The lid of a benchtop vacuum chamber turns through 75° on one pin, opened by hand a few times a day in a clean laboratory. The pin sits in a 12 mm bore through a fixed aluminium block 90 mm wide, where an M6 set screw bears on it at mid-length, and it carries at each end an arm 16 mm wide, centred 54 mm from the block's middle, on a bronze bush of 12.03 mm bore; gas springs press each arm upward against it with 490 N. It must slide in from one side after the lid is in place, and 25 are needed a year.

Each arm pulls 9 mm outside the block's face, so the pin bends with 490 × 9 = 4.4 N m. At 11.98 mm diameter that is 26 MPa, and the bushes see about 490 / (12 × 16) = 2.6 MPa. Strength is no issue, so I take free-cutting 303 stainless, which needs no plating under the bushes, and turn it from bar.

The 11.98 mm diameter runs right through: 0.02 mm play in the block, 0.05 mm in the bushes, and no shoulder to stop it sliding in from either side. It is 126 mm long, 1 mm proud of each arm, with 1 mm chamfers that find the second bush.

A flat 10 mm long and 1 mm deep is milled at the middle. The set screw lands on it and keeps the pin from turning or creeping out, and any burr it raises lies below the diameter, so the pin can still be withdrawn.

The model, in OpenSCAD:

```openscad
// Hinge pin.

$fn = 96;

HINGE_PIN_D = 12;
ARM_T = 16;
ARM_X = 54;

// A disc with both edges chamfered.
module puck(d, z0, z1, edge) {
    r = d / 2;
    rotate_extrude()
        polygon([
            [0, z0], [r - edge, z0], [r, z0 + edge],
            [r, z1 - edge], [r - edge, z1], [0, z1]
        ]);
}

// A flat takes the set screw
half = ARM_X + ARM_T / 2 + 1;
difference() {
    puck(HINGE_PIN_D - 0.02, -half, half, 1);
    translate([-HINGE_PIN_D, -HINGE_PIN_D / 2, -5])
        cube([HINGE_PIN_D / 2 + 1, HINGE_PIN_D, 10]);
}
```
